Between the body and the head of a hollow pumpkin figure goes a part that joins them and carries a lamp. From the middle of the upright joint plane, the body behind has a 60 mm opening in a wall of 3 to 7 mm, and takes four 4.8 mm rivets at 25.7 mm sideways and 30.6 mm up and down. The head in front has a 96 mm opening in a rim that is 2.4 mm thick out to 112 mm across and can be milled with notches; it is put on by hand from the front, with no access inside, must end upright, and must never come off again, even when the 4.5 kg figure is lifted by it. The lamp is a 48 mm round board whose back lies 36 mm in front of the plane, with two 2.9 mm tapping screws 30 mm apart, and two leads with plugs up to 9 x 4 mm pass from body to head. Make 20,000 a year, for a moulder without moving cores.

With no access behind the rim, the head has to lock by its own movement, so this is a bayonet, injection moulded in white ABS. Four lugs of 14 mm reach over the rim. Their uneven spacing admits the head in one position only. A 20° turn brings the rim under ramps that draw it tight, up to a stop nub.

Three pawls then spring out 1.2 mm past the opening's edge. Their flanks are square, so turning back can't push them in. Each sits on a tongue of the 2 mm rim, freed by a slit.

The head's rim is milled to match. With the head upright, seen from the front and counted anticlockwise from the right, it has four 16 mm round notches centred on the opening's edge at 80, 140, 225 and 355° for the lugs. Three more, 4 mm wide and 3.6 mm deep, take the pawls at 15, 170 and 270°. The nub runs in a 4 mm slot, at a radius of 48.3 mm from 300 to 320°.

A ring 59.2 mm across and 5 mm long centres the collar in the body. The lamp's hollow column rises from the same floor. Its 12 mm deck hole and a 12 x 10 mm side notch pass the plugs. The mould parts under the lugs, so two halves form everything.

The model, in build123d:

```python
"""Neck collar. The origin is the middle of the joint plane; z points forward to the head, and y up."""

import math
from build123d import *

SCREW_CORE = 2.4
BOSS_D, BOSS_DRAFT, ROOT_FILLET = 7, 0.6, 0.8
OPENING_D, RIVET_R, RIVET_ANGLE = 60, 40, 50
RIVET_X, RIVET_Y = RIVET_R * math.cos(math.radians(RIVET_ANGLE)), RIVET_R * math.sin(math.radians(RIVET_ANGLE))
RIVETS = [(i * RIVET_X, j * RIVET_Y) for i in (1, -1) for j in (1, -1)]
RIVET_PASS = 5.5
FLANGE_T = 3
PILOT_PLAY, PILOT_WALL, PILOT_H = 0.4, 1.8, 5  # the ring that enters the body's opening
COLLAR_D, COLLAR_PLAY, COLLAR_WALL, COLLAR_DRAFT = 96, 0.3, 2, 3.5
LAND_T = 2.4
LUG_D = 14
LUG_T = 3
LUG_ANGLES = (60, 120, 205, 335)
LUG_Z, LUG_RAMP = LAND_T - 0.04, 0.9  # a ramp under each lug draws the head tight
NOTCH_W = 4
NOTCH_PLAY = 0.2
STOP_ANGLE, STOP_R = 300, 48.3  # a nub that meets the end of its slot when the head stands upright
PAWL_ANGLES, PAWL_BARB = (15, 170, 270), 1.2  # square pawls that then fall into their notches, and lock the head for good
TONGUE_ARC, TONGUE_END, TONGUE_SLOT = 20, 4, 2  # the springy piece of rim under each pawl: degrees to its root and to its slit
HEAD_PEDESTAL = 36
PEDESTAL_WALL = 2.4
PEDESTAL_DRAFT = 2.5
LEAD_HOLE_D, LEAD_WINDOW = 12, (12, 10)  # in the deck, and in the side under it; a plug passes both
LAMP_SCREWS = [(15, 0), (-15, 0)]
LAMP_BOSS_H = 11


def rim_spots(angles, turned=0, radius=COLLAR_D / 2):
    return [(radius * math.cos(math.radians(angle + turned)), radius * math.sin(math.radians(angle + turned))) for angle in angles]


def boss(x, y, foot, top, d=BOSS_D):
    """A drafted round from its foot to its top, where it is d across. It may hang down."""
    high = abs(top - foot)
    return Solid.make_cone(d / 2 + high * math.tan(math.radians(BOSS_DRAFT)), d / 2, high, Plane((x, y, foot), z_dir=(0, 0, top - foot)))


def stud(x, y, foot, top, d=BOSS_D):
    """A screw boss that is rounded into the wall at its foot."""
    high = abs(top - foot)
    root = d / 2 + high * math.tan(math.radians(BOSS_DRAFT))
    with BuildPart() as part:
        with BuildSketch(Plane.XZ):
            with BuildLine():
                Polyline((root + ROOT_FILLET, 0), (0, 0), (0, high), (d / 2, high), (root, ROOT_FILLET))
                RadiusArc((root, ROOT_FILLET), (root + ROOT_FILLET, 0), -1.2 * ROOT_FILLET)
            make_face()
        revolve()
    return Plane((x, y, foot), z_dir=(0, 0, top - foot)) * part.part


def bore(x, y, start, end, d):
    return Solid.make_cylinder(d / 2, abs(end - start), Plane((x, y, start), z_dir=(0, 0, end - start)))


def screw_core(x, y, mouth, end):
    """The drafted hole in which a screw cuts its thread."""
    return boss(x, y, mouth, end, SCREW_CORE - 2 * abs(end - mouth) * math.tan(math.radians(BOSS_DRAFT)))


def pedestal_radius(z):
    return OPENING_D / 2 - PILOT_PLAY - z * math.tan(math.radians(PEDESTAL_DRAFT))


def pedestal(high):
    """The column under the lamp, as a solid."""
    return Solid.make_cone(pedestal_radius(0), pedestal_radius(high), high)


def pedestal_room(high):
    """The way for the leads: through the flange and up to the deck, round the lamp's screw bosses."""
    deck = high - PEDESTAL_WALL
    with BuildPart() as room:
        add(Solid.make_cone(pedestal_radius(-FLANGE_T) - PEDESTAL_WALL, pedestal_radius(deck) - PEDESTAL_WALL, deck + FLANGE_T, Plane.XY.offset(-FLANGE_T)))
        fillet(room.edges().sort_by(Axis.Z)[-1], ROOT_FILLET)
        add([stud(x, y, deck, high - LAMP_BOSS_H) for x, y in LAMP_SCREWS], mode=Mode.SUBTRACT)
    return room.part


def pedestal_holes(high):
    """For the lamp's screws and its lead, and the window by which the other lead leaves."""
    wide, tall = LEAD_WINDOW
    with BuildPart() as holes:
        add([screw_core(x, y, high, high - LAMP_BOSS_H) for x, y in LAMP_SCREWS])
        add(bore(0, 0, high - PEDESTAL_WALL, high, LEAD_HOLE_D))
        with BuildSketch(Plane((0, -pedestal_radius(high), high - tall))):
            Rectangle(wide, 4 * PEDESTAL_WALL)
        extrude(amount=tall, taper=-3)
    return holes.part


def pilot_ring():
    """The ring that centres the collar in the body's opening."""
    outer = pedestal_radius(0)
    with BuildPart() as ring:
        with BuildSketch(Plane.XZ):
            Polygon((outer, 0), (outer - 0.1, 0.5 - PILOT_H), (outer - 0.6, -PILOT_H), (outer - PILOT_WALL + 0.1, -PILOT_H), (outer - PILOT_WALL, 0), align=None)
        revolve()
    return ring.part


def collar_pawl():
    """Its flanks are square, and its top leads the head's rim over it."""
    wide, root = NOTCH_W - 2 * NOTCH_PLAY, COLLAR_D / 2 - COLLAR_PLAY - 1
    with BuildPart() as pawl:
        for z, barb, narrower in ((0, PAWL_BARB - 0.05, 0.06), (LUG_Z, PAWL_BARB, 0), (LUG_Z + LUG_T, -COLLAR_PLAY - 0.3, 0.2)):
            with BuildSketch(Plane((root, 0, z))):
                Rectangle(COLLAR_D / 2 + barb - root, wide - narrower, align=(Align.MIN, Align.CENTER))
        loft(ruled=True)
    return pawl.part


def lug_ramps():
    """The wedges that are taken off under the lugs, on the side from which the head's rim comes."""
    with BuildPart() as ramps:
        with BuildSketch(*[Plane.YZ.rotated((0, 0, angle)).offset(COLLAR_D / 2 - 2) for angle in LUG_ANGLES]):
            Polygon((0, LUG_Z), (-LUG_D / 2 - 0.5, LUG_Z + LUG_RAMP), (-LUG_D / 2 - 0.7, LUG_Z), align=None)
        extrude(amount=LUG_D / 2 + 3)
        Cylinder(COLLAR_D / 2 - COLLAR_PLAY, 4 * LUG_T, mode=Mode.SUBTRACT)
    return ramps.part


def tongue_slit():
    """Frees a tongue from the collar's floor, and its end from the rim."""
    inner = COLLAR_D / 2 - COLLAR_PLAY - COLLAR_WALL
    with BuildPart() as slit:
        with BuildSketch():
            SlotArc(Edge.make_circle(inner + 0.1 - TONGUE_SLOT / 2, start_angle=1 - TONGUE_ARC, end_angle=TONGUE_END), TONGUE_SLOT)
        extrude(amount=LUG_Z + LUG_T, taper=-1)
        with BuildSketch(Plane.XY.rotated((0, 0, TONGUE_END))):
            with Locations((inner + 1, 0)):
                Rectangle(2 * COLLAR_WALL, TONGUE_SLOT - 0.4)
        extrude(amount=LUG_Z + LUG_T, taper=-1)
    return slit.part


def collar_body():
    """The collar up to its lugs, without hollow or holes."""
    pawl, rim = collar_pawl(), COLLAR_D / 2 - COLLAR_PLAY
    with BuildPart() as body:
        add(Solid.make_cone(rim - LUG_Z * math.tan(math.radians(COLLAR_DRAFT)), rim, LUG_Z))
        add([Rot(Z=angle) * pawl for angle in PAWL_ANGLES])
        add([boss(x, y, LUG_Z, 0, NOTCH_W - 2 * NOTCH_PLAY) for x, y in rim_spots([STOP_ANGLE], radius=STOP_R)])
        add(pilot_ring())
    return body.part


body, slit, rim = collar_body(), tongue_slit(), COLLAR_D / 2 - COLLAR_PLAY
cuts = [lug_ramps(), pedestal_room(HEAD_PEDESTAL), pedestal_holes(HEAD_PEDESTAL)]
with BuildPart() as collar:
    add(body)
    with BuildSketch(Plane.XY.offset(LUG_Z)):
        Circle(rim)
        with Locations(*rim_spots(LUG_ANGLES)):
            Circle(LUG_D / 2)
    extrude(amount=LUG_T, taper=3)
    add(boss(0, 0, LUG_Z + LUG_T, FLANGE_T, 2 * (rim - COLLAR_WALL)), mode=Mode.SUBTRACT)
    add(pedestal(HEAD_PEDESTAL))
    fillet(collar.edges().filter_by_position(Axis.Z, FLANGE_T - 0.1, FLANGE_T + 0.1), ROOT_FILLET / 2)
    add([Rot(Z=angle) * slit for angle in PAWL_ANGLES], mode=Mode.SUBTRACT)
    add([bore(x, y, 0, FLANGE_T, RIVET_PASS) for x, y in RIVETS], mode=Mode.SUBTRACT)
    add(cuts, mode=Mode.SUBTRACT)

result = collar.part
```
